- Datum: underside of a turret's ball bearing on the turn axis, z up, y to the rear.
- Job: hang a micro servo under that bearing, on its axis, and keep the bearing from dropping out.
- Bearing: 42 outside; only its outer ring, beyond Ø38.5, may be touched.
- Turret: M3 threads open downward at z 0, radius 27, at 30°, 150° and 270° from +x.
- Turning coupler: Ø33.5, reaches down to z -6, and is keyed to the servo's horn.
- Servo: case 22.8 x 12.2, long side along y, centred at y 5.3; top of its ears at z -15.3; screw holes at y 19.2 and -8.6.
- Two M3 screws at x ±10.5 hold the coupler and must be reached from below with the bracket in place.
- Torque: 0.18 N m at stall.
- Make one a year, for use indoors.

This is a shallow cup: a 4 mm floor for the servo and a wall round the coupler. The wall is 39.5 mm inside, so it clears the 33.5 mm coupler by 3 mm and faces the bearing only at its outer ring. It ends 0.2 mm short of the bearing, which keeps the bearing in without crushing it.

At stall, each of the three screws sees 0.18 / (3 x 0.027) = 2.2 N sideways. PETG is ample, printed on its floor in 0.1 mm layers.

The servo has to sit on the turn axis, or its shaft would be forced sideways. The screw holes are 3.6 mm wide, so the horn can centre the bracket before the screws are tightened. Their heads lie deep inside 11 mm columns, 3 mm from the joint, so short screws do.

The servo's case passes through a window and its ears screw to the floor from below. Two 6.4 mm holes let a key reach the coupler's screws.

CAD program (build123d, mm):

```python
"""Pan bracket. The origin lies on the turn axis, 162.4 below the underside of the bearing."""

from build123d import *

UP = (Align.CENTER, Align.CENTER, Align.MIN)
CUT = Mode.SUBTRACT
FIT = 0.25
GRIP = 3
BOSS_D = 9
M3_CLEAR = 3.4
M3_LOOSE = 3.6
M3_HEAD_ROOM = 6.4
TAPPING_PILOT = 1.7
PAN_SEAM = 168.8
RUNNING_GAP = 0.6
YOKE_Z = PAN_SEAM + RUNNING_GAP
PAN_OD = 42
PAN_W = 7
PAN_OUTER = 38.5
PAN_BEARING_Z = YOKE_Z - PAN_W
BRACKET_SCREW_R = 27
BRACKET_FLOOR = 4
COUPLER_T = 6
COUPLER_SCREW_X = 10.5
SERVO_L = 22.8
SERVO_W = 12.2
SERVO_MID = -5.3
SERVO_EAR_T = 2.5
SERVO_HOLES = (-19.2, 8.6)
HORN_TOP = 15
HORN_POCKET = 3.2
PAN_SERVO_Z = PAN_BEARING_Z - COUPLER_T + HORN_POCKET - HORN_TOP
Y = Vector(0, 1, 0)
Z = Vector(0, 0, 1)


def facing(point, way, across=None):
    """A place whose z points along way."""
    return Location(Plane(point, x_dir=across, z_dir=way))


def around(radius, angles, z, way):
    return [facing(Vector(radius, 0, z).rotate(Axis.Z, angle), way) for angle in angles]


BRACKET_JOINTS = around(BRACKET_SCREW_R, (30, 150, 270), PAN_BEARING_Z, -Z)
YOKE_JOINTS = around(COUPLER_SCREW_X, (0, 180), YOKE_Z, -Z)
PAN_SERVO = facing((0, 0, PAN_SERVO_Z), Z, -Y)
EAR_JOINTS = [facing((x, 0, SERVO_EAR_T), -Z) for x in SERVO_HOLES]


def boss(places, d, start, end, mode=Mode.ADD):
    """A cylinder along the z of each place."""
    with Locations(*[place * Pos(0, 0, min(start, end)) for place in places]):
        Cylinder(d / 2, abs(end - start), align=UP, mode=mode)


def bore(places, d, start, end):
    boss(places, d, start, end, CUT)


def screw_holes(joints, reach=0):
    """Clearance for M3, with room for the head and the key as far as reach."""
    bore(joints, M3_CLEAR, -1, GRIP + 1)
    if reach:
        bore(joints, M3_HEAD_ROOM, GRIP, reach)


def turned(*points):
    """A profile of (radius, z), revolved about z."""
    with BuildSketch(Plane.XZ) as profile:
        with BuildLine():
            Polyline(*points, close=True)
        make_face()
    revolve(profile.sketch, Axis.Z)


def servo_window(servo, depth):
    """A window for the top of a servo's case, and pilots for the screws through its ears."""
    with Locations(servo * Pos(SERVO_MID, 0, SERVO_EAR_T)):
        Box(SERVO_L + 2 * FIT, SERVO_W + 2 * FIT, depth, align=UP, mode=CUT)
    bore([servo * ear for ear in EAR_JOINTS], TAPPING_PILOT, -depth, 0)


bottom, rim = PAN_SERVO_Z + SERVO_EAR_T, PAN_BEARING_Z - 0.2  # the rim keeps the bearing in without crushing it
with BuildPart() as bracket:
    turned((0, bottom), (PAN_OD / 2 + 2.5, bottom), (PAN_OD / 2 + 2.5, bottom + BRACKET_FLOOR), (PAN_OD / 2 + 1, bottom + BRACKET_FLOOR),
           (PAN_OD / 2 + 1, rim), (PAN_OUTER / 2 + 0.5, rim), (PAN_OUTER / 2 + 0.5, bottom + BRACKET_FLOOR), (0, bottom + BRACKET_FLOOR))
    boss(BRACKET_JOINTS, BOSS_D + 2, 0, PAN_BEARING_Z - bottom)
    screw_holes(BRACKET_JOINTS, PAN_BEARING_Z - bottom)
    bore(BRACKET_JOINTS, M3_LOOSE, 0, GRIP)  # the horn centres the bracket before its screws are tightened
    servo_window(PAN_SERVO, BRACKET_FLOOR + 1)
    bore(YOKE_JOINTS, M3_HEAD_ROOM, 0, YOKE_Z - bottom)  # ways for a key to the coupler's screws

result = bracket.part
```
